One of two stub axles on which a camera tray tilts under a drone; this one also locates the tray sideways. Distances run outward from the outer face of the tray's cheek.

- The cheek is 2 thick, with a 6.2 hole on the axis for an M4 screw from inside. At radius 10 it has three 3.2 holes, 120 degrees apart, and opposite one of them a 5 mm hole for a cable bush.
- A gear with a 10.05 bore lies between 3 and 14. Its three M3 screws come through the cheek.
- A 6 x 19 x 6 bearing sits from 30 to 36; its inner ring is 9 across. A clip for a 5 mm groove, 0.7 thick, holds it.
- Beyond it is an angle sensor with a 6.04 D bore from 37.6 to 42.6, its flat 2.02 from the centre, on the side of the screw hole opposite the bush. It must have no lost motion.

In a hard landing the bearing carries 47 N. Peak tilt torque: 3.3 N m. 150 a year.

All the fits share one axis, so this is a lathe part, with the flat milled afterwards. I choose 7075-T6, which is harder than common 6061 under push fits and still light.

A 28 mm flange, 3 thick, spreads the load on the thin cheek. The gear's screws pass through it, so they tie gear, axle and tray together and fix the flat's angle to the tray. A 6 mm pilot, 1.5 long, centres it in the cheek, and an M4 thread starts there.

The body is 10 across to carry the gear. The landing load, 47 N at 33, gives 1.6 N m and about 16 MPa in it. An 8.5 land, 1 long, forms the shoulder at 30, so that only the inner ring is touched. The 6 mm journal runs on to 44, with the clip's groove at 36.

The flat is 2.06 from the centre. The round side has 0.02 of play in the sensor's bore, so this leaves the pair 0.02 tight across the flat.

CAD program (FreeCAD, mm):

```python
"""Right axle."""

import math
import FreeCAD as App
import Part
from FreeCAD import Vector

DOWN = Vector(0, 0, -1)
SIDES = (-1, 1)
M3, M3_CLEAR = 3, 3.2
TAP_DEPTH, DRILL_DEPTH = 8, 10.5
LEAD_IN = 0.4
TUBE_WALL = 1
BLOCK_X = 127
BLOCK_T = 7
AXLE_TAP = (8, 11)
TILT_BEARING = (6, 19, 6, 9)
AXLE_D, AXLE_LAND, AXLE_FLAT_L, AXLE_TAIL = 10, (8.5, 1), 6.5, 8
JOURNAL_PLAY = (0.02, 0)  # of the left and the right axle in their bearings
SENSOR_BORE, SENSOR_FLAT, SENSOR_GRIP = 6.04, 2.02, 0.02  # the right axle is this tight across the flat of the sensor's D bore, so that it has no lost motion
AXLE_FLAT = SENSOR_FLAT + (SENSOR_BORE - TILT_BEARING[0]) / 2 + SENSOR_GRIP
AXLE_FLOAT, AXLE_CLIP = 1.5, (5, 11, 0.7)  # the right bearing locates the tray, behind a clip DIN 6799 size 5; the left journal slides this far each way
AXLE_FLANGE_D, AXLE_FLANGE_T, AXLE_PILOT = (20, 28), 3, (6, 1.5)  # the gear's screws pass through the right flange, and clock the sensor's flat to the tray
TRAY_X = (-112, 98)
GEAR_SCREW_R = 10
GEAR_LEAD_ANGLE = -90
BUSH_HOLE = 5


def polar(r, angle):
    return r * math.cos(math.radians(angle)), r * math.sin(math.radians(angle))


def section(points):
    """A half section in the XZ plane, to be revolved."""
    corners = [Vector(x, 0, z) for x, z in points]
    return Part.Face(Part.makePolygon(corners + corners[:1]))


def tapped_hole(d=M3, pitch=0.5, thread=TAP_DEPTH, depth=DRILL_DEPTH):
    """A blind tapped hole from z = 0 downward."""
    core = (d - pitch) / 2
    half = section([(0, 0), (d / 2, 0), (d / 2, -thread), (core, -thread), (core, -depth), (0, -depth - 0.6 * core)])
    return half.revolve(Vector(0, 0, 0), Vector(0, 0, 1), 360)


def facing(at, way):
    """The place of a screw or nut that bears at this point and is reached from this way."""
    return App.Placement(at, App.Rotation(Vector(0, 0, 1), way))


def tube(d, length, wall=TUBE_WALL):
    return Part.makeCylinder(d / 2, length).cut(Part.makeCylinder(d / 2 - wall, length))


def axle_profile(side):
    """Radius and height from the cheek outward."""
    index = SIDES.index(side)
    face = BLOCK_X - abs(TRAY_X[index])
    shoulder, end = (face + BLOCK_T - TILT_BEARING[2], face + BLOCK_T + AXLE_TAIL) if side > 0 else (face - AXLE_FLOAT, face + TILT_BEARING[2] + AXLE_FLOAT)
    flange, body, land, journal, step = AXLE_FLANGE_D[index] / 2, AXLE_D / 2, AXLE_LAND[0] / 2, (TILT_BEARING[0] - JOURNAL_PLAY[index]) / 2, shoulder - AXLE_LAND[1]
    return [(flange, 0), (flange, AXLE_FLANGE_T), (body, AXLE_FLANGE_T), (body, step - LEAD_IN), (body - LEAD_IN, step), (land, step), (land, shoulder),
            (journal, shoulder), (journal, end - 0.4), (journal - 0.4, end)]


side = 1

profile, (pilot_d, pilot) = axle_profile(side), AXLE_PILOT
end = profile[-1][1]
half = section([(0, -pilot), (pilot_d / 2 - 0.3, -pilot), (pilot_d / 2, 0.3 - pilot), (pilot_d / 2, 0), *profile, (0, end)])
stub = half.revolve(Vector(0, 0, 0), Vector(0, 0, 1), 360)
stub = stub.cut(tapped_hole(4, 0.7, *AXLE_TAP).transformed(facing(Vector(0, 0, -pilot), DOWN).toMatrix()))
if side > 0:
    groove = tube(AXLE_D, AXLE_CLIP[2] + 0.05, (AXLE_D - AXLE_CLIP[0]) / 2)
    stub = stub.cut(groove.translated(Vector(0, 0, end - AXLE_TAIL)))
    stub = stub.cut(Part.makeBox(AXLE_D, AXLE_D, AXLE_FLAT_L, Vector(-AXLE_D / 2, AXLE_FLAT, end - AXLE_FLAT_L)))
    for i in range(3):
        x, y = polar(GEAR_SCREW_R, GEAR_LEAD_ANGLE + 180 + i * 120)
        stub = stub.cut(Part.makeCylinder(M3_CLEAR / 2, end + pilot, Vector(x, y, -pilot)))
    x, y = polar(GEAR_SCREW_R, GEAR_LEAD_ANGLE)
    stub = stub.cut(Part.makeCylinder(BUSH_HOLE / 2, end + pilot, Vector(x, y, -pilot)))

result = stub
Part.show(result)
```
